- Job: cover two flat force sensors under one end of a robot's foot, and keep side loads off them.
- Datum: midway between the sensors, on the foot plate's underside; y toward the end of the foot, z up.
- Sensors: 18 mm round, 0.5 mm thick, at x ±30.5, with tails 6 mm wide that reach 20 mm from the sensor's middle toward -y.
- Under each: a rubber pad, 12 mm across and 5 mm high, that stands on the floor. It must be free to press.
- Foot plate: 3 mm thick, 85 mm wide, ending at y 12 with 12 mm corners. M3 threads at (±15, -20).
- Wires of 1 mm go up through sharp-edged ports of 6 x 8 mm at (±36, -28).
- Side load: up to 54 N on one pad.
- Carpet. 24 a year.

The pads must carry weight to the sensors while something else takes the scuffing. So each pad stands in a 12.3 mm hole that guides it and lets it slide. It bears on a rim 2.2 mm high: 54 / (12 x 2.2) = 2 MPa.

The guard is 3 mm thick. Sensor and pad reach 5.5 mm below the plate, which leaves 2.5 mm to the carpet, and a 0.8 mm chamfer keeps the edge from catching. Pockets 0.8 mm deep give each sensor 0.3 mm of play, so the guard never presses on it. Deeper ones, 1.4 mm, take the wires.

Two slit bushes rise through the plate's ports. They place the guard and line three sides of each port. The fourth, at y -24, lies bare across the 2.6 mm mouth of the slit, and just there the wires turn up over its sharp edge, which can cut them. The slit must open that way to pass the wires as the guard goes on, so the foot plate's designer is asked to round that edge of each port to 0.5 mm, on both faces. The plate must have this before any guard is made. The guard fits it unchanged: 3 - 2 x 0.5 leaves 2 mm of flat edge to place the bush. Two countersunk M3 screws hold it.

Pockets of two depths and upright bushes in a thin plate suit printing in ABS, solid, with the pockets up. No mould would pay at 24 a year.

The part in build123d (millimetres):

```python
"""Sole guard."""

from functools import cache
from build123d import *

M3_CLEAR = 3.2
SUNK_HEAD = {2: 4.48, 2.5: 5.6, 3: 6.72}    # ISO 10642
THICK = 3
FOOT_WIDE, HEEL, TOE, FOOT_CORNER = 85, -76, 69, 12
SOLE_PAD = 12
SENSOR, SENSOR_THICK, SENSOR_TAIL, SENSOR_TAIL_WIDE = 18, 0.5, 20, 6
SOLE_POINTS = [(s * (FOOT_WIDE / 2 - FOOT_CORNER), y) for y in (HEEL + FOOT_CORNER, TOE - FOOT_CORNER) for s in (1, -1)]
SOLE_GUARD, SOLE_GUARD_THICK, SOLE_PLAY = 46, 3, 0.3    # length from heel or toe
SOLE_BOLTS = [(s * 15, -20) for s in (1, -1)]           # here and in SOLE_PORTS, y counts from the row of sensors at the toe
SOLE_PORT, SOLE_PORTS = (6, 8), [(s * 36, -28) for s in (1, -1)]        # a sensor's plug passes the plate
SOLE_WAY, SOLE_SLIT = 1.4, 2.6              # the wires' pocket in the guard, and their way up through it
X = Vector(1, 0, 0)
Z = Vector(0, 0, 1)


def countersink(face, points, d, mouth, depth):
    """Holes with a 90 degree mouth, sunk into the open part from the plane given."""
    with Locations(face), Locations(*points):
        CounterSinkHole(d / 2, mouth / 2, depth, 90)


def rounded(*corners):
    """A face through corners (x, y) or (x, y, radius)."""
    with BuildSketch() as sketch:
        Polygon(*(c[:2] for c in corners), align=None)
        for x, y, radius in (c for c in corners if len(c) == 3):
            fillet(sketch.vertices().sort_by_distance((x, y, 0))[0], radius)
    face = sketch.face()
    return face if face.normal_at().Z > 0 else -face


def symmetric(*right):
    """A face that is symmetric about y, from the corners of its right half."""
    return rounded(*right, *((-c[0], *c[1:]) for c in reversed(right) if c[0]))


@cache
def make_sole_guard():
    """Covers two sensors and their wires. Its holes guide the pads and take the shear, so that the sensors feel only the weight; z = 0 is the foot plate."""
    half, pads = FOOT_WIDE / 2, [(x, 0) for x, y in SOLE_POINTS[:2]]
    with BuildPart() as guard:
        extrude(symmetric((half, FOOT_CORNER, FOOT_CORNER - 0.5), (half, FOOT_CORNER - SOLE_GUARD, 3)), SOLE_GUARD_THICK, dir=-Z)
        chamfer(guard.edges().group_by(Axis.Z)[0], 0.8)
        with BuildSketch():
            with Locations(*pads):
                Circle(SENSOR / 2 + SOLE_PLAY)
                Rectangle(SENSOR_TAIL_WIDE + 1, SENSOR_TAIL, align=(Align.CENTER, Align.MAX))
        extrude(amount=-SENSOR_THICK - SOLE_PLAY, mode=Mode.SUBTRACT)
        with BuildSketch():
            with Locations(*[((pad + port) / 2, y + 4.5) for (pad, _), (port, y) in zip(pads, SOLE_PORTS)]):
                RectangleRounded(13, 14, 2)
        extrude(amount=-SOLE_WAY, mode=Mode.SUBTRACT)
        with BuildSketch(Plane.XY.offset(-SOLE_WAY)):                                   # slit bushes: they locate the guard and line the ports, all but the edge at the slit's mouth, where the wires come in
            with Locations(*SOLE_PORTS):
                RectangleRounded(SOLE_PORT[0] - 2 * SOLE_PLAY, SOLE_PORT[1] - 2 * SOLE_PLAY, 1.3)
                SlotCenterPoint((0, SOLE_PORT[1] / 2), (0, -1), SOLE_SLIT, mode=Mode.SUBTRACT)
        extrude(amount=SOLE_WAY + THICK + SOLE_PLAY)
        with Locations(*pads):
            Hole((SOLE_PAD + SOLE_PLAY) / 2)
        countersink(Plane((0, 0, -SOLE_GUARD_THICK), x_dir=X, z_dir=-Z), [(x, -y) for x, y in SOLE_BOLTS], M3_CLEAR, SUNK_HEAD[3], SOLE_GUARD_THICK)
    return guard.part


result = make_sole_guard()
```
